The body holds one push button in a game console's deck and guides its cap. Heights are from the deck's top surface.

- Deck: 2 mm acrylic with a 31.4 mm hole, on 1.2 mm steel with a 30 mm hole; paint and tape add about 0.2 mm.
- It goes in from above without tools, and must not come out while the cap is fitted.
- The next button is 36 mm away, centre to centre.
- Cap: 25.5 mm in diameter, 3 mm stroke. Its skirt ends at -9 at rest and must stop at -12. Two opposite hooks, 4 mm wide and 3 mm long, stand out 0.8 mm below the skirt; they end the return.
- Switch: 11 x 9 mm, snapping into a 1.5 mm plate whose top is at -12.
- A player may strike the cap with 100 N.
- Dry indoor use; 24,000 a year.

At 24,000 a year, with snaps and guides in one piece, this is an injection moulding. Polycarbonate is tough enough for the blows and, with their roots rounded, for the bending arms.

A 33.5 mm rim covers the acrylic's hole by 1.05 mm a side. The barrel below is 29.7 mm, for the 30 mm hole. Its bore starts at 26.1 mm and narrows with 0.6 degrees of draft, which leaves the cap running play.

Two arms, 4 mm wide and about 1 mm thick, rise from the floor in 8 mm windows. Their barbs stand 0.7 mm beyond the steel's edge. The barbs are flat, so the round hole catches their corners and bends them in by 0.83 mm. That strains the root, on average 1.1 mm thick, by 1.5 x 1.1 x 0.83 / 7.5² = 2.4%, if only the 7.5 mm above its radius bend; polycarbonate bears about 4% once, if the root is rounded. Each arm's outer face is stretched, and might crack in a sharp corner with the floor. So a 0.4 mm radius joins them, for which the floor reaches far enough: at least 0.6 mm past the arm. A short ramp above each barb takes up the paint and tape, and a square ledge below it resists a pull. The fitted cap blocks the arms from bending inwards.

The 1.5 mm floor has an 11.2 x 9.2 mm opening for the switch. Two windows at right angles to the arms let the hooks run, with ledges at -9.

CAD program (FreeCAD, mm):

```python
"""Action button body."""

from math import radians, tan

import FreeCAD as App
import Part
from FreeCAD import Vector

SHELL_T = 1.2
OVERLAY_T = 2
DRAFT = 0.6
WALL = 1.5
ROOT_R = 0.4
LARGE = (33.5, 30, 25.5)
RIM_H = 3.5
STROKE, CUP_DEPTH, CAP_PLAY = 3, 12, 0.6
ARM_W = 4
ARM_T = 1.2
ARM_WINDOW = 8
BARB = 0.7
BARB_LEDGE = 0.4
GRIP_PLAY, BARB_RAMP = 0.1, 0.4  # coat and tape add 0.2: each barb's ramp pulls the rim down, and its square ledge bears a pull
HOOK_W = 4
KEY_L = 11
KEY_W = 9


def rod(d, start, end, draft):
    """A round feature along z, of diameter d at start, that narrows toward end by the draft."""
    length = abs(end - start)
    direction = Vector(0, 0, 1 if end > start else -1)
    return Part.makeCone(d / 2, d / 2 - length * tan(radians(draft)), length, Vector(0, 0, start), direction)


def blend(moulding, d):
    """Rounds the inside corner of a moulding, where a neck of diameter d meets the rim at z = 0."""
    corner = [
        e for e in moulding.Edges
        if isinstance(e.Curve, Part.Circle)
        and abs(e.Curve.Center.z) < 0.001
        and abs(e.Curve.Radius - d / 2) < 0.001
    ]
    return moulding.makeFillet(ROOT_R, corner)


def hook_windows(cap):
    """The room that a cap's hooks run in: from their ledges down through the body's floor"""
    height = STROKE + WALL
    inset = height * tan(radians(DRAFT))
    x, y = (HOOK_W + 1) / 2, WALL + 1.5
    # a wedge narrows along y, so it is turned to stand along z
    window = Part.makeWedge(
        -x, 0, -y, -y + inset, -x + inset,
        x, height, y, y - inset, x - inset,
    )
    window.rotate(Vector(0, 0, 0), Vector(1, 0, 0), 90)
    return [window.translated(Vector(0, side * (cap + 2) / 2, -CUP_DEPTH - WALL)) for side in (-1, 1)]


def make_button_body(rim, hole, cap):
    catch, back, edge = -(OVERLAY_T + SHELL_T + GRIP_PLAY), cap / 2 + ARM_T, hole / 2
    ledge = catch - BARB_RAMP
    bulge = ROOT_R * (1 - 0.5 ** 0.5)  # from the corner's two faces to the middle of its radius
    body = rod(rim, 0, RIM_H, DRAFT)
    body = body.makeFillet(RIM_H - 0.6, [e for e in body.Edges if e.BoundBox.ZMin > RIM_H - 0.001])
    body = body.fuse(rod(hole - 0.3, 0, -CUP_DEPTH - WALL, DRAFT)).removeSplitter()
    body = blend(body, hole - 0.3)
    body = body.cut(Part.makeBox(rim, ARM_WINDOW, CUP_DEPTH, Vector(-rim / 2, -ARM_WINDOW / 2, -CUP_DEPTH)))
    # two barbed arms, which the cap then keeps from bending back
    y = -ARM_W / 2
    root_start = Vector(back + ROOT_R, y, -CUP_DEPTH)
    root_end = Vector(back, y, ROOT_R - CUP_DEPTH)
    inside = Part.makePolygon([Vector(cap / 2 - 1, y, catch), Vector(cap / 2 - 1, y, -CUP_DEPTH), root_start])
    root = Part.Arc(root_start, Vector(back + bulge, y, bulge - CUP_DEPTH), root_end).toShape()  # rounds the root where bending stretches it
    outside = Part.makePolygon([
        root_end,
        Vector(back, y, catch - 3.4),
        Vector(edge - 0.2, y, catch - 2.6),
        Vector(edge + BARB, y, ledge - 0.4),
        Vector(edge + BARB, y, ledge),
        Vector(edge + BARB - BARB_LEDGE, y, ledge),
        Vector(edge, y, catch),
        Vector(cap / 2 - 1, y, catch),
    ])
    profile = Part.Wire(inside.Edges + [root] + outside.Edges)
    arm = Part.Face(profile).extrude(Vector(0, ARM_W, 0))
    body = body.fuse(arm).fuse(arm.mirror(Vector(0, 0, 0), Vector(1, 0, 0))).removeSplitter()
    body = body.cut(rod(cap + CAP_PLAY, RIM_H, -CUP_DEPTH, DRAFT))
    for window in hook_windows(cap):
        body = body.cut(window)
    key_l, key_w = KEY_L + 0.2, KEY_W + 0.2
    body = body.cut(Part.makeBox(key_l, key_w, WALL, Vector(-key_l / 2, -key_w / 2, -CUP_DEPTH - WALL)))
    return body.removeSplitter()


result = make_button_body(*LARGE)
Part.show(result)
```
